Each of a small drone's four arms must click into place, open and folded, and let go at about 0.2 N m. This piece does that, sliding on the 6.4 mm greased hinge post above the arm's flat-topped plastic eye, which can be grooved to suit out to 5.4 mm from the axis. A coil spring, 8.5 mm outside with 0.8 mm wire, presses on it with 21 N, and its loaded end sits 1.2 mm above the eye. The piece must not turn with the arm: the fixed housing offers two opposite upright slots, 2.9 mm wide, about 4.8 to 6 mm from the axis, with free room beyond them out to 6.5 mm, open below and reaching 4.3 mm above the eye. The spring can give way by about 0.75 mm more before it nears solid. With four in a drone, that makes 800,000 a year.

The piece slides on the post, in the slots and over the eye under load, so I mould it in acetal, which runs well against other plastics.

It is a ring 9 mm across and 1 mm thick, with a 6.65 mm bore and 0.2 mm of air above the eye. Two lobes below reach 0.75 mm into the eye's grooves, which is all the lift that the spring allows. They lie 3.4 to 4.9 mm from the axis, right under the spring's wire, so the thin ring isn't bent. With 50° flanks the torque is 21 N x 4.15 mm x tan 50° = 0.10 N m. Friction on flanks and keys should bring it to about 0.2, which is to be tested.

Beside each lobe a key, 2.8 mm wide, rises to 3.2 mm above the eye. It has 0.1 mm of play in its slot and stays engaged through the full lift. The keys' inner faces are 9.1 mm apart, so the spring fits between them. Their top corners are chamfered to find the slots.

The model, in CadQuery:

```python
"""Detent shim."""

import math
import cadquery as cq

POST_D, POST_PLAY = 6.4, 0.25  # greased
SHIM_D, SHIM_T, SHIM_GAP = 9, 1.0, 0.2  # the detent's cam ring, which slides on the post
LOBE_DEPTH, LOBE_TIP, LOBE_FLANK, LOBE_SPAN = 0.75, 0.9, 50, (3.4, 4.9)  # its two lobes lie right under the spring, so that the ring isn't bent
KEY_W = 2.8
KEY_H = 3.2
KEY_SPAN = (4.55, 6.3)


def tan(angle):
    return math.tan(math.radians(angle))


def lobe(top):
    """A detent's lobe, up to `top` above the eye's face."""
    foot, head = LOBE_TIP / 2, LOBE_TIP / 2 + (LOBE_DEPTH + top) / tan(LOBE_FLANK)
    return (
        cq.Workplane("YZ")
        .workplane(offset=LOBE_SPAN[0])
        .polyline([(-head, top), (-foot, -LOBE_DEPTH), (foot, -LOBE_DEPTH), (head, top)])
        .close()
        .extrude(LOBE_SPAN[1] - LOBE_SPAN[0])
        .edges("|X")
        .edges("<Z")
        .fillet(0.3)
    )


def make_detent_shim():
    """The detent's cam ring: a spring presses its two lobes into the eye, and two keys keep it from turning"""
    ring, (inner, outer) = SHIM_GAP + SHIM_T, KEY_SPAN
    shim = (
        cq.Workplane("XY", origin=(0, 0, SHIM_GAP))
        .circle(SHIM_D / 2)
        .extrude(SHIM_T)
        .union(cq.Workplane("XY", origin=(0, 0, SHIM_GAP)).rect(2 * outer, KEY_W).extrude(SHIM_T))
        .faces(">Z")
        .workplane(origin=(0, 0, 0))
        .hole(POST_D + POST_PLAY)
    )
    key = (
        cq.Workplane("XY", origin=((inner + outer) / 2, 0, ring))
        .rect(outer - inner, KEY_W)
        .extrude(KEY_H - ring)
        .edges("|X")
        .edges(">Z")
        .chamfer(0.4)
    )
    for part in (key, lobe(SHIM_GAP)):
        shim = shim.union(part).union(part.mirror("YZ"))
    return shim


result = make_detent_shim()
```
